The hub carries the rubber tread of a small friction wheel, which takes power from a motor's flywheel for about a second at a time, at some 3,600 rpm. It sits on the end of a 5.96 mm steel shaft that stands 15 mm out of its bearing. The bearing's end face is the datum. The shaft has a flat 2.2 mm from its axis, 6 mm long and centred 3.6 mm from that face.

The tread is a bonded rubber ring of 26 mm bore, 52 mm outside diameter and 8 mm width, lying 7 to 15 mm from the face. It drives with about 2.7 N at its rim. The hub must also stop the shaft from sliding through its bearing, and must come off when the rubber is worn. 3,000 are needed a year.

The torque is small: 2.7 N × 26 mm = 70 N·mm. A plain turned hub in 6061-T6 carries it, with its 6 mm bore reamed.

The rim is 26 mm across and 8 mm wide, to match the rubber. From it a neck 14 mm across runs toward the bearing and ends 0.1 mm from its face, so the hub itself limits the shaft's end play.

The neck also gives the fixing a place beside the rubber. An M4 thread, 11.4 mm from the outer end, goes through its 4 mm wall and lines up with the middle of the shaft's flat. A set screw there bears on the flat and takes the torque. Loosening it frees the wheel for renewal.

CAD program (CadQuery, mm):

```python
"""Wheel hub. z runs along the shaft; the bearing's end face, the datum, lies at z = -34, and the hub extends from it toward -z."""

import cadquery as cq

CARRIER_REAR = -34
WHEEL_X = -49  # the hub's outer end, 15 from the bearing's end face
FLAT_AT = WHEEL_X + 11.4
HUB_R = 13
HUB_SCREW_D, HUB_SCREW_DEPTH = 4, 6.2


def wheel_hub_blank():
    return (
        cq.Workplane("XY", origin=(0, 0, WHEEL_X))
        .circle(HUB_R)
        .circle(3)
        .extrude(8)
        .faces(">Z")
        .workplane(origin=(0, 0, 0))
        .circle(7)
        .circle(3)
        .extrude(CARRIER_REAR - 0.1 - (WHEEL_X + 8))
    )


hub_screw = (
    cq.Workplane("YZ", origin=(-7, 0, FLAT_AT))
    .circle(HUB_SCREW_D / 2)
    .extrude(HUB_SCREW_DEPTH)
)

result = wheel_hub_blank().cut(hub_screw)
```
